The lidar of a delivery robot stands above its roof on a support that reaches down to a metal bridge inside.

Datum: bridge surface and lidar axis, in mm.

- Support surface at height 64. A 3 thick plastic roof skin and the lidar's collar are clamped onto it by four M4 screws from below, on a 52 square
- The screws are driven from under the bridge, through holes in line with them
- The lidar's cable passes down the axis through a 22 grommet for 3 mm sheet
- The bridge has 4 mm rivet holes at ±24 lengthwise and ±63 crosswise
- Lidar and collar weigh 1.5 kg, centred about 55 above the support surface; shocks of 10 g in any direction
- Under the roof, damp
- 1,000 a year

The lidar needs a stiff table with free access from below. I fold it from one 3 mm sheet of 5052-H32: a top of 76 x 96 mm, two legs, and two feet turned outward. A turned post would block the screwdriver and the cable; here the space under the top stays open, and front and rear are open too.

A shock of 10 g on 1.5 kg is 150 N. Lengthwise it tips the mast with 150 x 119 mm = 18 Nm, or about 190 N on each rivet, since they stand 48 mm apart. On a lever of 15 mm that bends the foot to some 50 MPa, against a yield near 195.

The feet are 25 mm long, so the rivets sit 15 mm outside the legs, clear of the bends and in reach of the riveting tool. Laser cutting places the screw, cable and rivet holes in the flat blank, and no tooling is needed.

The model, in build123d:

```python
"""Mast, in the robot's coordinates: x runs lengthwise, the bridge's surface lies at z = 650, and the lidar's axis at x = -280, y = 0."""

import math
from build123d import *

WALL = 3
TURRET_X = -280
CROWN_Z = 717
LIDAR_BOLTS = 26
SHEET, THIN, LEG, LEG_HOLE = 3, 2, 25, 15
BEND_R = {SHEET: 4, THIN: 2.5}
GROMMET_D = 22
BRIDGE_Z = 647
MAST_HALF, MAST_X, MAST_RIVET_X = 48, 38, 24
Y = Vector(0, 1, 0)
Z = Vector(0, 0, 1)
BOTH = (-1, 1)
CLEAR = {3: 3.4, 4: 4.5, 5: 5.5, 6: 6.6, 8: 9}
RIVET_HOLE = 4.1
BEND_OUT = SHEET + BEND_R[SHEET]
MAST_TOP, BRIDGE_TOP = CROWN_Z - WALL, BRIDGE_Z + SHEET


def mirrored(points):
    """The points, and their mirror images in the first coordinate."""
    return [(s * a, b) for a, b in points for s in BOTH]


def corners(a, b):
    return mirrored([(a, -b), (a, b)])


def at_z(z, points):
    return [(x, y, z) for x, y in points]


def block(xs, ys, zs, mode=Mode.ADD):
    with Locations((sum(xs) / 2, sum(ys) / 2, sum(zs) / 2)):
        Box(*(abs(b - a) for a, b in (xs, ys, zs)), mode=mode)


def posts(places, way, d, length, draft=0, mode=Mode.ADD):
    """Cylinders from each place along way; with draft they widen as they go."""
    grow, base = length * math.tan(math.radians(draft)), (Align.CENTER, Align.CENTER, Align.MIN)
    with Locations(*[Plane(p, z_dir=way) for p in places]):
        if draft:
            Cone(d / 2, d / 2 + grow, length, align=base, mode=mode)
        else:
            Cylinder(d / 2, length, align=base, mode=mode)


def holes(places, way, d, depth, draft=0):
    posts(places, way, d, depth, draft, Mode.SUBTRACT)


def flange(start, end, out, fold, t, leg=LEG):
    """Bends a flange onto the sheet's edge from start to end. These lie on the inner face; out points off the sheet, fold along the leg."""
    r, start, end = BEND_R[t], Vector(start), Vector(end)
    with BuildSketch() as section:
        with Locations((0, r)):
            Circle(r + t)
            Circle(r, mode=Mode.SUBTRACT)
            Rectangle(r + t, r + t, align=(Align.MIN, Align.MAX), mode=Mode.INTERSECT)
        with Locations((r, r)):
            Rectangle(t, leg - r, align=Align.MIN)
    extrude(Plane(start, x_dir=out, z_dir=out.cross(fold)) * section.face(), (end - start).length, dir=end - start)


def lidar_bolts(z):
    return [(TURRET_X + x, y, z) for x, y in corners(LIDAR_BOLTS, LIDAR_BOLTS)]


MAST_RIVETS = [(TURRET_X + x, y) for x, y in corners(MAST_RIVET_X, MAST_HALF + LEG_HOLE)]

ends, half, under, knee = (TURRET_X - MAST_X, TURRET_X + MAST_X), MAST_HALF - BEND_OUT, MAST_TOP - SHEET, BRIDGE_TOP + BEND_OUT
with BuildPart() as part:
    block(ends, (-half, half), (under, MAST_TOP))
    for s in BOTH:
        flange(*[(x, s * half, under) for x in ends], s * Y, -Z, SHEET, under - knee)
        flange(*[(x, s * MAST_HALF, knee) for x in ends], -Z, s * Y, SHEET)
    holes(lidar_bolts(under), Z, CLEAR[4], SHEET)
    holes([(TURRET_X, 0, under)], Z, GROMMET_D, SHEET)
    holes(at_z(BRIDGE_TOP, MAST_RIVETS), Z, RIVET_HOLE, SHEET)

result = part.part
```
